We need the front housing of a 32 A, 400 V five-pole plug, 50,000 a year. It enters the socket, locates the contacts and carries a turning hood. Heights are from its mouth.

- Socket: sleeve 63.4 mm outside, 55.6 inside, 45 deep; key 6 wide, 6.5 high at the mouth, beside earth.
- Contacts: 72° apart on a 30.3 circle; pins four of 6, earth 8; 11 mm barrels from 49 up, with a flat 4.5 outward of centre.
- Contact carrier: rests at 51.8; three 3.5 × 13 thread-forming screws on radius 18.3 at 36°, 180° and -36° from earth, in 7.8 mm hubs whose ceilings lie at 60.
- Turning ring: 58.2 outside, 46 inside, from 48 up, flange at 56.7. Two opposite 128° arcs, 1.8 deep, allow 60° each way; the ends take 10 Nm.
- O-ring 61 × 3, inside a 66.6 hood bore; hood rim 71 across at 50.7.

Outdoor use, -25 to +40 °C.

This piece holds live contacts and takes knocks outdoors, so it is moulded in tough, flame-retardant PA6. Core and cavity form the inside and the rear; two jaws form key and collar.

The shroud's bore opens toward the mouth by 0.6° of draft, which leaves walls of 3.9 mm at the floor and 3.4 mm at the mouth. A 1.1 mm ring groove cores the collar, and a slot cores the key, so that neither sinks.

Stepped holes seat the barrels on shoulders at 49 mm, with a flat in each against turning. Three posts rise to 60 mm, with 2.2 mm of wall round a 2.8 mm pilot.

The spigot is 61.8 mm across, so the O-ring has a 2.4 mm gap and is squeezed by a fifth. Two stops, 8° wide and 1.6 mm high, run in the ring's arcs: 128° less 8° is 60° each way. At 10 Nm each takes about 192 N.

The model, in CadQuery:

```python
"""Front body."""

from math import radians, tan
import cadquery as cq

DRAFT, PLAY, ROOT = 0.6, 0.2, 0.5  # draft, running play and root radius of the mouldings
SHROUD_R, SHROUD_BORE_R, SHROUD_L = 31.7, 27.8, 45
POLES, PIN_CIRCLE_R, PHASE_D, EARTH_D = 5, 30.3 / 2, 6, 8
KEY_W, KEY_H, KEY_L = 6, 6.5, 13
COLLAR_R, COLLAR_X = 35.5, 50.5
LUG_R, LUG_AT, LUG_T = 7, 34.5, 2
FLOOR_X, SHOULDER_X, SEAT_X, SEAT_R = 48, 49, 51.8, 7.3  # stepped pin holes
SPIGOT_BORE_R, SPIGOT_R, SPIGOT_X = 29.3, 30.9, 56.5  # O-ring seat
LAND_R, LAND_X = 33.1, 52.7  # unbroken front wall of the O-ring's groove
CORING_W, CORING_X = 1.1, 48  # a ring groove outside the land cores the collar
KEY_CORING = (8, 1.4)  # a slot keeps the key from sinking
POST_X, POST_CIRCLE_R, POST_ANGLES, POST_FOOT_R = 60, 18.3, (36, 180, -36), 4.2  # a carrier screw beside every pole
STOP_ANGLE = 8
STOP_H = 1.6
BARREL_D = 11
FLAT_AT = 4.5
SCREW_PILOT = 2.8
BOSS_R = 3.6
FOOT_R = 23


def lean(height):
    return height * tan(radians(DRAFT))


def posts():
    return [cq.Location((0, 0, 0), (0, 0, 1), angle) * cq.Location((POST_CIRCLE_R, 0, 0)) for angle in POST_ANGLES]


def sectors(inner, outer, height, angle):
    """Two opposite parts of a flat ring, square to the earth pin."""
    return (
        cq.Workplane("XZ")
        .moveTo(inner, 0)
        .rect(outer - inner, height, centered=False)
        .revolve(angle, (0, 0, 0), (0, 1, 0))
        .rotate((0, 0, 0), (0, 0, 1), 90 - angle / 2)
        .mirror("XZ", union=True)
    )


body = (
    cq.Workplane("XZ")
    .polyline([
        (0, SHROUD_L), (SHROUD_BORE_R, SHROUD_L), (SHROUD_BORE_R + lean(SHROUD_L), 0), (SHROUD_R, 0),
        (SHROUD_R, SHROUD_L), (COLLAR_R, SHROUD_L), (COLLAR_R, COLLAR_X),
        (LAND_R + CORING_W, COLLAR_X), (LAND_R + CORING_W, CORING_X), (LAND_R + lean(LAND_X - CORING_X), CORING_X),
        (LAND_R, LAND_X), (SPIGOT_R, LAND_X), (SPIGOT_R, SPIGOT_X),
        (SPIGOT_BORE_R + lean(SPIGOT_X - FLOOR_X), SPIGOT_X), (SPIGOT_BORE_R, FLOOR_X), (0, FLOOR_X),
    ])
    .close()
    .revolve(360, (0, 0, 0), (0, 1, 0))
    .edges(cq.selectors.BoxSelector(
        (-SHROUD_R - 0.3, -SHROUD_R - 0.3, SHROUD_L - 0.1),
        (SHROUD_R + 0.3, SHROUD_R + 0.3, SHROUD_L + 0.1),
        boundingbox=True,
    ))
    .fillet(2 * ROOT)
)

# key and collar lug
key = (
    cq.Workplane("XY")
    .center(SHROUD_R + (KEY_H - KEY_W / 2) / 2, 0)
    .slot2D(KEY_H + KEY_W / 2, KEY_W)
    .extrude(KEY_L)
)
key_coring = (
    cq.Workplane("YZ", origin=(SHROUD_R, 0, KEY_L / 2))
    .slot2D(*KEY_CORING, angle=90)
    .extrude(KEY_H, taper=-1)
)
lug = cq.Workplane("XY", origin=(LUG_AT, 0, SHROUD_L)).circle(LUG_R).extrude(LUG_T)
body = body.union(key).cut(key_coring).union(lug)

# pin seats, each with a flat, joined by the feet of the posts
seats = (
    cq.Sketch()
    .parray(PIN_CIRCLE_R, 0, 360, POLES)
    .circle(SEAT_R)
    .reset()
    .push(posts())
    .circle(POST_FOOT_R)
    .reset()
    .clean()
    .vertices()
    .filter(lambda v: v.Center().Length < POST_CIRCLE_R + POST_FOOT_R - 1)
    .fillet(2 * ROOT)
    .reset()
)
body = (
    body.union(
        cq.Workplane("XY", origin=(0, 0, FLOOR_X))
        .placeSketch(seats)
        .extrude(SEAT_X - FLOOR_X, taper=1)
    )
    .edges(cq.selectors.BoxSelector(
        (-SPIGOT_BORE_R + 2, -SPIGOT_BORE_R + 2, FLOOR_X - 0.1),
        (SPIGOT_BORE_R - 2, SPIGOT_BORE_R - 2, FLOOR_X + 0.1),
        boundingbox=True,
    ))
    .fillet(ROOT - 0.1)
)
barrel = (
    cq.Workplane("XY", origin=(PIN_CIRCLE_R, 0, SHOULDER_X))
    .circle((BARREL_D + PLAY) / 2)
    .extrude(SEAT_X - SHOULDER_X)
    .cut(
        cq.Workplane("XY", origin=(PIN_CIRCLE_R + FLAT_AT + PLAY / 2, 0, SHOULDER_X))
        .box(2, BARREL_D, SEAT_X - SHOULDER_X, centered=(False, True, False))
    )
)
for k in range(POLES):
    pin = (
        cq.Workplane("XY", origin=(PIN_CIRCLE_R, 0, 0))
        .circle(((PHASE_D if k else EARTH_D) + PLAY) / 2)
        .extrude(SHOULDER_X)
        .union(barrel)
    )
    body = body.cut(pin.rotate((0, 0, 0), (0, 0, 1), k * 360 / POLES))

# posts for the carrier screws
bosses = (
    cq.Workplane("XY", origin=(0, 0, SEAT_X))
    .pushPoints(posts())
    .circle(BOSS_R + lean(POST_X - SEAT_X))
    .extrude(POST_X - SEAT_X, taper=DRAFT)
)
pilots = (
    cq.Workplane("XY", origin=(0, 0, FLOOR_X))
    .pushPoints(posts())
    .circle(SCREW_PILOT / 2 - lean(POST_X - FLOOR_X))
    .extrude(POST_X - FLOOR_X, taper=-DRAFT)
)
body = body.union(bosses).cut(pilots)

# swivel stops
body = body.union(sectors(FOOT_R, SPIGOT_R, STOP_H, STOP_ANGLE).translate((0, 0, FLOOR_X)))

result = body
```
